This part joins a robot's elbow to its forearm and turns the arm through a right angle. 200 are needed a year.

Datum: centre of the elbow housing's front face, measured outward along the elbow axis.
- The elbow's output is a Ø95.9 spigot ending at 11.5 mm. It has 16 evenly spaced radial M4 threads at 6 mm, and midway between two of them a Ø4 dowel standing 4 mm out of its end, 44 mm off axis toward the forearm.
- A cover ring, Ø104.8 inside, Ø108 outside and 11 mm long, goes round that joint.
- The forearm's axis crosses the elbow axis squarely at 64 mm. Its collar starts 73 mm from the elbow axis: Ø59 bore, 31 mm deep, Ø70 outside but Ø66.6 over its first 9 mm, under a cover ring of its own, with twelve evenly spaced radial M3 screws 4.5 mm from its end, the first 15° from the plane of the two axes.
- Bending is 64 N m steady and 204 N m at peak.
- Three cables with plugs up to 7 x 4.5 mm pass inside.
- Fitters need a mark for the joint's zero.

The part must turn a corner, shrink from Ø108 to about Ø70 and stay hollow. I cast it in A356 over one sand core, held through both open ends, and heat treat it. Its round sections taper to Ø71 with a 3.5 mm wall. Behind the steps at both ends the core has 2 mm rounds, as a casting tends to crack at sharp inside corners.

At the elbow a milled sleeve, 96 mm in bore, slips over the output. Sixteen countersunk holes and a dowel hole in its ledge match the output, and its outside is stepped to Ø104.6 for the cover ring.

At the forearm a Ø58.94 spigot, 30 mm long, is bonded into nearly the whole collar, so the glued length carries the bending and not the twelve small screws. With a 47 mm bore its section modulus is about 12,000 mm³: 204 N m gives 17 MPa before allowing for the screw holes, which is low for this alloy.

A 2 x 9 mm scribed slot just behind the cover ring marks zero. Alone it shows no zero, and the elbow housing has no mark to meet it. I ask that piece's designer for a line at the housing's front edge, 2 mm wide, 6 mm long and only 0.4 mm deep, as the wall is 2 mm thick there. It belongs 110° round from the upper arm, past the forearm, where the slot stands when the forearm is at its zero, folded to 20° from the upper arm.

The part in CadQuery (millimetres):

```python
"""Bend. The origin is the centre of the elbow housing's front face; outward along the elbow axis is -Z, and the forearm runs along +X."""

import math
import cadquery as cq

BEND_REACH = 64  # elbow housing's front to the forearm's axis
BOND = 0.06  # glue line, on the diameter
LEAD = 0.6  # lead-in chamfer
SEAM_GAP = 0.5  # between a housing and what turns against it
CLEARANCE = {2.5: 2.9, 3: 3.4, 4: 4.5, 5: 5.5, 6: 6.6, 8: 9}
SUNK_HEAD = {3: 6.72, 4: 8.96}  # ISO 10642
SINK = 0.2  # countersunk heads lie this far under the face
CAST_RADIUS = 2  # inside corners of castings
LEDGE, LEDGE_WIDTH = 5, 8  # the step in a neck that an output flange stops on
NECK_STEP = 1.7  # depth of the groove that the cover ring lies in


class Neck:
    """A sleeve over a spigot, held by countersunk screws all round. d is the outside of the link there."""

    def __init__(self, d, bore, length, screw, count, dowel=0):
        self.d, self.bore, self.length = d, bore, length
        self.screw, self.count, self.dowel = screw, count, dowel  # screw: thread
        self.outside = d - 2 * NECK_STEP
        self.depth = SEAM_GAP + length  # from the joint's front to the neck's root
        self.screw_z = -SEAM_GAP - length / 2
        self.dowel_r = bore / 2 - LEDGE_WIDTH / 2
        self.ledge_bore = bore - 2 * LEDGE_WIDTH


ELBOW_NECK = Neck(108, 96, 11, 4, 16, dowel=4)
FORE_NECK = Neck(70, 59, 9, 3, 12)
BEND_END, BEND_WALL = 73, 3.5
BEND_SPIGOT = 30  # bonded into nearly the whole length of the forearm's collar, so that it carries the bending and the screws don't
BEND_ROWS = [((ELBOW_NECK.depth, 54), (ELBOW_NECK.depth, -54)), ((15.5, 54.2), (36, -51.5)), ((19.5, 55.3), (60, -40.5)), ((23.3, 58), (81, -17.5)),
             ((26.3, 62), (94, 15)), ((28, 67), (98.5, 46)), ((BEND_REACH - 35.5, BEND_END), (BEND_REACH + 35.5, BEND_END))]
ZERO_MARK = (2, 9, 1)  # scribed on the bend: width, length, depth


def spread(count, start=0.5):
    return [(k + start) * 360 / count for k in range(count)]


def bend_body(wall):
    """The bend through its sections; with wall, the room inside."""
    sections = []
    for (u0, v0), (u1, v1) in BEND_ROWS:
        inner, outer = cq.Vector(v0, 0, -u0), cq.Vector(v1, 0, -u1)
        across = inner - outer
        plane = cq.Plane((inner + outer) * 0.5, across, across.cross(cq.Vector(0, -1, 0)))
        r = across.Length / 2 - wall
        p = [plane.toWorldCoords((r * math.cos(k * math.pi / 3), r * math.sin(k * math.pi / 3), 0)) for k in range(7)]
        arcs = [cq.Edge.makeThreePointArc(p[k], p[k + 1], p[k + 2]) for k in (0, 2, 4)]
        sections.append(cq.Wire.assembleEdges(arcs))
    return cq.Workplane(obj=cq.Solid.makeLoft(sections))


def bend_room():
    n = ELBOW_NECK
    top, end = -n.depth - LEDGE, BEND_END - LEDGE
    room = (
        bend_body(BEND_WALL)
        .intersect(cq.Workplane(origin=(end - 100, 0, top - 100)).box(200, 200, 200))
        .faces(">Z or >X").edges().fillet(CAST_RADIUS)  # behind the steps at both ends
    )
    elbow_opening = cq.Workplane(origin=(0, 0, top - 1)).circle(n.ledge_bore / 2).extrude(LEDGE + 2)
    fore_opening = (
        cq.Workplane("YZ", origin=(end - 1, 0, -BEND_REACH))
        .circle(FORE_NECK.bore / 2 - 2 * FORE_NECK.screw)
        .extrude(LEDGE + BEND_SPIGOT + 2)
    )
    return room.union(elbow_opening).union(fore_opening)


n = ELBOW_NECK
neck = (
    cq.Workplane(origin=(0, 0, -n.depth - 1))
    .circle(n.outside / 2).circle(n.bore / 2).extrude(n.length + 1)
    .faces(">Z").edges(cq.selectors.RadiusNthSelector(0)).chamfer(LEAD)
)
spigot = (
    cq.Workplane("YZ", origin=(BEND_END - 1, 0, -BEND_REACH))
    .circle((FORE_NECK.bore - BOND) / 2).extrude(BEND_SPIGOT + 1)
    .faces(">X").edges().chamfer(LEAD)
)
bend = bend_body(0).union(neck).union(spigot).cut(bend_room())

zero_mark = (
    cq.Workplane("XZ", origin=(0, n.d / 2, -n.depth - ZERO_MARK[1] / 2 - 1))
    .slot2D(ZERO_MARK[1], ZERO_MARK[0], 90)
    .extrude(ZERO_MARK[2], both=True)
)
bend = bend.cut(zero_mark)

# Countersunk holes round the neck, and the dowel's hole in its ledge
face = n.outside / 2
hole_r = CLEARANCE[n.screw] / 2
head_r = SUNK_HEAD[n.screw] / 2 + SINK
countersunk = (
    cq.Workplane("XZ", origin=(0, 0, n.screw_z))
    .polyline([
        (n.bore / 2 - 0.5, 0),
        (n.bore / 2 - 0.5, hole_r),
        (face - head_r + hole_r, hole_r),
        (face + 1, head_r + 1),
        (face + 1, 0),
    ])
    .close()
    .revolve(360, (0, 0, 0), (1, 0, 0))
)
for a in spread(n.count):
    bend = bend.cut(countersunk.rotate((0, 0, 0), (0, 0, 1), a))
dowel_hole = (
    cq.Workplane(origin=(n.dowel_r, 0, -n.depth - LEDGE - 1))
    .circle(n.dowel / 2).extrude(LEDGE + 1.2)
)
bend = bend.cut(dowel_hole)

# Screw holes round the spigot
n = FORE_NECK
hole_depth = 2 * n.screw + 0.5
screw_hole = (
    cq.Workplane(origin=(BEND_END - SEAM_GAP - n.screw_z, 0, -BEND_REACH + n.bore / 2 - hole_depth))
    .circle(n.screw / 2).extrude(hole_depth + 0.2)
)
for a in spread(n.count):
    bend = bend.cut(screw_hole.rotate((0, 0, -BEND_REACH), (1, 0, -BEND_REACH), a))

result = bend
```
